Behind the openings in a toy robot's head sits one blue, light-passing part. Datum: x from the head's mid-plane, y rearward from the wheel axle, z up from the floor.

The face has an eye slit, x ±22.4, z 124.9 to 130.1, in a 1.4 mm wall. The helmet, 1.5 mm thick, has a brow window, x ±15, y -33 to -22.6, and two temple windows, y -27 to 4, z 134 to 145. Their rear edges run out under lips, because the helmet slides on last, from the front. This part goes in first, from behind, through a gap between the ears with half width 26.2 at z 132.7 and 28.9 at z 142.5. Two LEDs shine forward from x ±11, z 127.5 on a board whose front is at y -11.5. The board is screwed to two 4.6 mm bosses on the face at x ±8, z 120. Helmet bosses of 4.6 mm run forward at x ±21.8, z 147. Indoor toy; 100,000 a year.

One moulding can serve all four openings, so I make it in clear polycarbonate tinted blue, which passes the light and resists knocks. The general wall is 1.2 mm.

An apron covers the eye slit and reaches down to z 115.5. Above it, a cap follows the inside of the helmet with 0.15 mm of play. Three panes rise from the cap through the helmet's wall and end 0.1 mm under its skin, with 0.12 mm of play round their edges. They are hollow behind, which avoids thick spots that would sink. Their rear edges slope away under the helmet's lips, so the helmet can pass over them.

No screws of its own are needed. Two sleeves, 7.2 mm across, slip over the face's bosses and end level with the board's front, so the board traps the lens when it is screwed down. The cap is cut away round the helmet's two bosses. The whole part draws front to back.

CAD program (FreeCAD, mm):

```python
"""Lens."""

import FreeCAD as App
import Part
from FreeCAD import Vector
from math import atan2, copysign, cos, hypot, pi, radians, sin, sqrt, tan

DRAFT = 1.0
SLOPE = tan(radians(DRAFT))
EASE = 0.6 * SLOPE  # the draft of ribs, bosses and holes
PLAY = 0.15  # between mouldings that locate each other
NECK_Y = 6
BOSS_D = 4.6
HEAD_WALL = 2.0
HELMET_WALL = 1.5
LENS_WALL = 1.2
BRIM_END = -10
HELMET_END = 16
HELMET = [  # its facets, each a shallow dome: a point on it, the angles by which it is turned aside and tilted up, its radius
    ((0, -36.3, 135.6), 0, -9, 50),  # front band
    ((0, -35.4, 141), 0, 33, 56),  # chamfer over the band
    ((15.6, -33.3, 135.6), 29, -4, 70),  # corner of the band
    ((12.6, -33.3, 141.4), 30, 35, 150),  # corner of the chamfer
    ((25.3, -12, 139), 69.5, 14.7, 250),  # temple
    ((21, -12, 148), 60, 46.5, 160),  # chamfer over the temple
    ((0, -12, 150.9), 0, 75.5, 125)]  # roof
FACE = [  # along z
    (102, 19, -16, 22, 10, 2, 2), (109, 22.6, -21, 22, 10, 2, 2), (114, 24.7, -24.4, 22, 10, 2, 2), (118.5, 26.2, -27.2, 22, 10, 2, 2),
    (125.5, 28.3, -31.1, 22, 10, 2.04, 2), (130.5, 29.3, -33, 22, 10, 2.07, 2), (136, 29.6, -33.5, 22, 10, 2.08, 2), (146, 29.6, -33.5, 22, 10, 2.08, 2)]
EAR_TOP = [(-15.7, 128.8), (5, 142.3), (6.5, 142.4), (31.5, 161.4)]  # y, z: the line on which ear and helmet meet
BROW_WINDOW = [(15.4, -14), (15, -22.6), (13, -28.4), (10.8, -31.8), (6, -33), (0, -33.4)]  # x, y, one half, with its run-out behind
TEMPLE_WINDOW = [(14, 146), (4.2, 145.1), (-4, 144.3), (-11, 143.2), (-27.4, 139.6), (-26.1, 134.2), (-11.9, 133.8), (14, 133.1)]  # y, z, the same
PANE_DEEP, PANE_PLAY = 0.1, 0.12  # the panes stand in their windows
BROW_LIP, TEMPLE_LIP = 0.8, [(26.2, 132), (28.6, 146.5)]  # the helmet slides over their rear edges, which run out under a lip (x, z at y = 0)
HEAD_SCREWS = [(21.8, 147, HELMET_END), (21.8, 116.7, NECK_Y)]  # x, z, y at which the bosses meet
LIGHT_Y = -11.5
LIGHT_Z = 123.5
LENS_Z, LENS_FOOT, LENS_APRON, LENS_END = 132.9, 115.5, LIGHT_Y + 0.3, 8.5
LENS_TOP = [(LENS_END, 146.6), (-14, 144.3), (-17.5, 144.3)]  # y, z: the top edge of its wings
LIGHT_SCREW = (8, -3.5)


def running(steps):
    """The running total of the steps, from 0."""
    run = [0]
    for step in steps:
        run.append(run[-1] + step)
    return run


def bisect(run, s):
    """How many values of a rising run are not above s."""
    return sum(v <= s for v in run)


def even(rows, count):
    """Rows at even steps, on smooth curves through the given ones."""
    steps = [hypot(b[0] - a[0], max(abs(v - u) for u, v in zip(a[1:4], b[1:4]))) for a, b in zip(rows, rows[1:])]
    rates = [[(v - u) / h for u, v in zip(a, b)] for a, b, h in zip(rows, rows[1:], steps)]
    slopes = [rates[0], *([2 * p * q / (p + q) if p * q > 0 else 0 for p, q in zip(a, b)] for a, b in zip(rates, rates[1:])), rates[-1]]
    run, out = running(steps), []
    for i in range(count):
        s = run[-1] * i / (count - 1)
        k = min(bisect(run, s), len(steps)) - 1
        t, h = (s - run[k]) / steps[k], steps[k]
        out.append([(1 + 2 * t) * (1 - t) ** 2 * a + t * (1 - t) ** 2 * h * p + t * t * (3 - 2 * t) * b + t * t * (t - 1) * h * q
                    for a, b, p, q in zip(rows[k], rows[k + 1], slopes[k], slopes[k + 1])])
    return out


def inset_rows(rows, inset, count, fine=6):
    """The rows of the surface that lies inset inside the given one."""
    rows = even(rows, (count - 1) * fine + 1)
    near = [(rows[max(k - 1, 0)], rows[min(k + 1, len(rows) - 1)]) for k in range(len(rows))]
    curves = []
    for column, out in ((1, 1), (2, -1), (3, 1)):
        angles = [atan2(b[column] - a[column], b[0] - a[0]) for a, b in near]
        curves.append([(r[0] + out * inset * sin(t), r[column] - out * inset * cos(t)) for r, t in zip(rows, angles)])

    def value_at(curve, station):
        k = min(max(bisect([c[0] for c in curve], station), 1), len(curve) - 1)
        (s0, v0), (s1, v1) = curve[k - 1], curve[k]
        return v0 + (v1 - v0) * (station - s0) / (s1 - s0)

    first, last = max(c[0][0] for c in curves), min(c[-1][0] for c in curves)
    means = [sum(c[k][0] for c in curves) / 3 for k in range(len(rows))]
    stations = [first + (m - means[0]) * (last - first) / (means[-1] - means[0]) for m in means]
    return [(s, *(value_at(c, s) for c in curves), *r[4:]) for s, r in list(zip(stations, rows))[::fine]]


def arch(row, count=16):
    """Points (x, v) of half a section, from its high end round to its low end."""
    _, half, low, high, mid, n_low, n_high = row
    fine = []
    for k in range(401):
        t = pi * k / 400
        reach, n = (high - mid, n_high) if k < 200 else (mid - low, n_low)
        x = half * abs(sin(t)) ** (2 / n) if 0 < k < 400 else 0
        fine.append((x, mid + reach * copysign(abs(cos(t)) ** (2 / n), cos(t))))
    run = running(hypot(b[0] - a[0], b[1] - a[1]) for a, b in zip(fine, fine[1:]))
    points = []
    for k in range(count + 1):
        s = run[-1] * k / count
        i = min(bisect(run, s), 400) - 1
        f = (s - run[i]) / (run[i + 1] - run[i])
        points.append(tuple(a + (b - a) * f for a, b in zip(fine[i], fine[i + 1])))
    return points


def sculpt(rows, inset=0.0, sections=22):
    """A smooth solid through rows along z, symmetric about x = 0."""
    wires = []
    for row in inset_rows(rows, inset, sections):
        points = arch(row)
        ring = [Vector(x, y, row[0]) for x, y in points[:0:-1]] + [Vector(-x, y, row[0]) for x, y in points[:-1]]
        curve = Part.BSplineCurve()
        curve.interpolate(Points=ring, PeriodicFlag=True, Parameters=[float(k) for k in range(len(ring) + 1)])
        wires.append(Part.Wire([curve.toShape()]))
    return Part.makeLoft(wires, True, False, False, 8)


def polygon(points):
    """A closed wire through points."""
    return Part.makePolygon([Vector(*p) for p in points + points[:1]])


def faceted(sections):
    """A solid with straight flanks between polygons of points."""
    return Part.makeLoft([polygon(points) for points in sections], True, True)


def prism(points, start, end):
    """A polygon of points (y, z) drawn out along x."""
    return Part.Face(polygon([(start, y, z) for y, z in points])).extrude(Vector(end - start, 0, 0))


def block(x0, x1, y0, y1, z0, z1):
    """A box between two corners."""
    return Part.makeBox(x1 - x0, y1 - y0, z1 - z0, Vector(x0, y0, z0))


def shrunk(points, by):
    """A polygon with each side moved in."""
    sides = list(zip(points, points[1:] + points[:1]))
    turn = copysign(1, sum(a[0] * b[1] - b[0] * a[1] for a, b in sides))
    normals = [Vector(a[1] - b[1], b[0] - a[0], 0).normalize() * turn for a, b in sides]
    shifts = [(m + n) * (by / (1 + m.dot(n))) for m, n in zip(normals[-1:] + normals, normals)]
    return [(p[0] + s.x, p[1] + s.y) for p, s in zip(points, shifts)]


def both_ways(half):
    """A polygon from its half on +x."""
    return half + [(-x, v) for x, v in reversed(half) if x]


def pair(solid):
    """A feature and its mirror image."""
    return [solid, solid.mirror(Vector(0, 0, 0), Vector(1, 0, 0))]


def dome(at, turn, tilt, radius, inset=0.0):
    """The ball of which a facet of the helmet is a part."""
    facing = App.Rotation(Vector(0, 0, 1), turn) * App.Rotation(Vector(1, 0, 0), -tilt)
    centre = Vector(*at) + facing.multVec(Vector(0, radius, 0))
    ball = Part.makeSphere(radius - inset)
    # the seam lies at the back and the poles at the sides
    ball.Placement = App.Placement(centre, facing * App.Rotation(Vector(1, 1, 1), 120))
    return ball


def helmet(inset=0.0):
    """A block trimmed to the helmet's facets."""
    trimmed = block(-40, 40, -40, HELMET_END + 3, 124, 160)
    for at, turn, tilt, radius in HELMET:
        for side in (1, -1)[:1 + bool(turn)]:
            trimmed = trimmed.common(dome((side * at[0], *at[1:]), side * turn, tilt, radius, inset))
    return trimmed


def face(inset=0.0):
    return sculpt(FACE, inset)


def ear_z(y):
    """The height of the ears' top face."""
    k = min(max(bisect([p[0] for p in EAR_TOP], y), 1), len(EAR_TOP) - 1)
    (y0, z0), (y1, z1) = EAR_TOP[k - 1:k + 1]
    return z0 + (y - y0) * (z1 - z0) / (y1 - y0)


def ear_line(start, end, lift=0.0):
    """The ears' top face (y, z) between two stations."""
    return [(y, ear_z(y) + lift) for y in (start, *(y for y, _ in EAR_TOP[1:-1] if start < y < end), end)]


def head_boss(at, tip, root, d):
    """A boss along y, d across at its tip."""
    length = abs(root - tip)
    return Part.makeCone(d / 2, d / 2 + length * EASE, length, Vector(at[0], tip, at[1]), Vector(0, copysign(1, root - tip), 0))


def light_boss(more=0.0, past=0.0):
    return head_boss((LIGHT_SCREW[0], LIGHT_Z + LIGHT_SCREW[1]), LIGHT_Y + past, -35, BOSS_D + more)


def brow_way(play=0.0):
    """The brow window, run on to the rear."""
    return faceted([[(x, y, z) for x, y in shrunk(both_ways(BROW_WINDOW), by + play)] for z, by in ((139, 0.05), (170, -0.3))])


def temple_way(play=0.0):
    """The left temple window, run on to the rear."""
    window = shrunk(TEMPLE_WINDOW, play)
    return faceted([[(x, y, z) for y, z in shrunk(window, by)] for x, by in ((16, 0), (46, -30 * EASE))])


def run_outs(play=0.0):
    """What lies under the lips behind the brow window and the left temple window; both flare toward the rear."""
    (_, y, z), _, tilt, radius = HELMET[-1]
    edge, y, z = BROW_WINDOW[1][1], y + radius * cos(radians(tilt)), z - radius * sin(radians(tilt))
    r = sqrt((radius - BROW_LIP) ** 2 - (edge - y) ** 2) - play
    brow = Part.makeCone(r - 15 * SLOPE, r + 15 * SLOPE, 30)
    brow.Placement = App.Placement(Vector(0, edge - 15, z), App.Rotation(Vector(0, 0, -1), Vector(-1, 0, 0), Vector(0, 1, 0), "ZXY"))
    temple = [[(x - play + run * SLOPE, run, z) for x, z in TEMPLE_LIP] + [(10, run, z) for _, z in TEMPLE_LIP[::-1]] for run in (-30, 20)]
    return brow, faceted(temple)


def panes(inset=0.0):
    """The three panes of the lens, which fill the windows."""
    ways, unders = (brow_way(PANE_PLAY + inset), temple_way(PANE_PLAY + inset)), run_outs(PANE_PLAY + inset)
    shell = helmet(PANE_DEEP + inset)
    brow, temple = (shell.common(way).common(under) for way, under in zip(ways, unders))
    return [brow, *pair(temple)]


def lens_zone():
    """The side outline of the lens: a cap above the ears and an apron under it."""
    knee = BRIM_END + 0.2
    cap = prism([(knee - 35, LENS_Z + 35 * EASE), (knee, LENS_Z), *ear_line(knee + 0.6, LENS_END, 0.3), *LENS_TOP, (LENS_TOP[-1][0], 160), (knee - 35, 160)], -45, 45)
    apron = prism([(-45, LENS_FOOT + 30 * EASE), (LENS_APRON, LENS_FOOT), (LENS_APRON, LENS_Z + 0.8), (-45, LENS_Z + 0.8)], -45, 45)
    return cap, apron


def lens_room(inset):
    """What lies inset inside the face of the lens, open to the rear."""
    ledge, step = LENS_Z + inset, LENS_APRON + 0.1
    cap = prism([(step - 35, ledge + 35 * EASE), (step, ledge), (step, 125), (12, 125), (12, 165), (step - 35, 165)], -45, 45)
    upper = helmet(HELMET_WALL + PLAY + inset).fuse(panes(inset + 0.3)).common(cap)
    lower = face(HEAD_WALL + PLAY + inset).common(block(-40, 40, -45, step + 0.1, 110, ledge + 0.6))
    return upper.fuse(lower)


def make_lens():
    """One blue moulding behind all four windows. Its sleeves sit on the light bar's bosses"""
    (cap, apron), (x, z, y) = lens_zone(), HEAD_SCREWS[0]
    lens = helmet(HELMET_WALL + PLAY).fuse(panes())
    lens = lens.common(cap)
    lens = lens.fuse(face(HEAD_WALL + PLAY).common(apron))
    lens = lens.cut(lens_room(LENS_WALL).cut(pair(light_boss(2.6))))
    return lens.cut(pair(light_boss(0.2, 1)) + pair(head_boss((x, z), y, -18, BOSS_D + 2 * PLAY)))


result = make_lens()
Part.show(result)
```
